We need a lid for a buoyancy drum that keeps a pool cleaner upright. If the drum floods, the cleaner falls over, so the closure must be airtight for life and is never opened.

Take the drum's open end face as the datum. The drum is UV-stabilised PP, 57.9 mm outside at that face. Its bore is 52.9 mm, with a 53.3 mm counterbore for the first 1.2 mm. The inside is empty. Nothing stands close to the lid's outer face, but hands and liner touch it.

The drum works in up to 1.2 m of chlorinated water, so about 12 kPa presses the lid inward. It also lies in the sun. Quantity: 60,000 a year.

A lid that never opens can be welded, which saves a seal and screws. It is therefore UV-stabilised PP like the drum, since plain PP turns brittle in the sun, injection moulded in a plain two-plate mould and gated on the rim.

A lip 3 mm long and 53.7 mm across enters the counterbore, once that is widened to 53.8 mm, with 0.05 mm a side, which centres the lid. Below that it overlaps the 52.9 mm bore by 0.4 mm a side. This overlap melts under ultrasonic vibration and has to close the joint all round. A shear joint more than 35 mm across usually takes 0.4 to 0.5 mm a side. With 0.15 mm a side, a lid and drum each 0.15 mm off in diameter could use up the whole 0.3 mm, and the drum would leak; with 0.4 mm a side, 0.5 of the 0.8 mm is still left. This lip doesn't enter a 53.3 mm counterbore, so the drum's designer is asked to widen that to 53.8 mm before the moulds are made.

The disc is 2.7 mm thick. At 12 kPa over a 24.9 mm radius its stress is about 1.24 × 0.012 × (24.9 / 2.7)² = 1.3 MPa, which PP can carry for years. The cap stands 4 mm above the seam, flush with the drum's outside, and its outer edge is rounded 3.5 mm for hands and liner.

The model, in CadQuery:

```python
"""Float cap."""

import math
import cadquery as cq

DRAFT = 1
SLOPE = math.tan(math.radians(DRAFT))
WELD_GRIP = 0.4  # a side: what melts in a weld's shear joint, 0.8 on the diameter
FLOAT_D, FLOAT_L, FLOAT_WALL, FLOAT_EDGE, FLOAT_CAP = 58.5, 52, 3, 3.5, 4
CAP_LIP_H = 3
CAP_LIP_T = 1.8
FLOAT = (FLOAT_D, FLOAT_L, FLOAT_WALL, FLOAT_EDGE, FLOAT_CAP)


def section(points):
    """A sketch through the corners given; a third number rounds that corner."""
    corners = [p[:2] for p in points]
    sketch = cq.Sketch().polygon(corners + corners[:1])
    for p in points:
        if len(p) > 2:
            corner = cq.selectors.NearestToPointSelector((p[0], p[1], 0))
            sketch = sketch.reset().vertices(corner).fillet(p[2])
    return sketch.reset()


def drum_radii(d, length, wall, cap):
    """A drum's outer radius at its ends, and its bore at the floor and at the mouth."""
    end = d / 2 - length / 2 * SLOPE * 0.7
    mouth = end - wall + 0.5
    return end, mouth - (length - cap - wall) * SLOPE * 0.7, mouth


def drum_cap(d, length, wall, edge, cap):
    """A drum's cap; z = 0 is the seam, and its lip is the weld's shear joint."""
    end, _, mouth = drum_radii(d, length, wall, cap)
    lip = mouth + WELD_GRIP
    profile = section([
        (0, cap),
        (end - 0.05, cap, edge),
        (end, 0),
        (lip + 0.02, 0),
        (lip - 0.02, 0.2 - CAP_LIP_H),
        (lip - 0.2, -CAP_LIP_H),
        (lip - CAP_LIP_T, -CAP_LIP_H),
        (lip - CAP_LIP_T - 0.1, cap - wall + 0.3, 0.8),
        (0, cap - wall + 0.3),
    ])
    return cq.Workplane("XZ").placeSketch(profile).revolve(360, (0, 0, 0), (0, 1, 0))


result = drum_cap(*FLOAT)
```
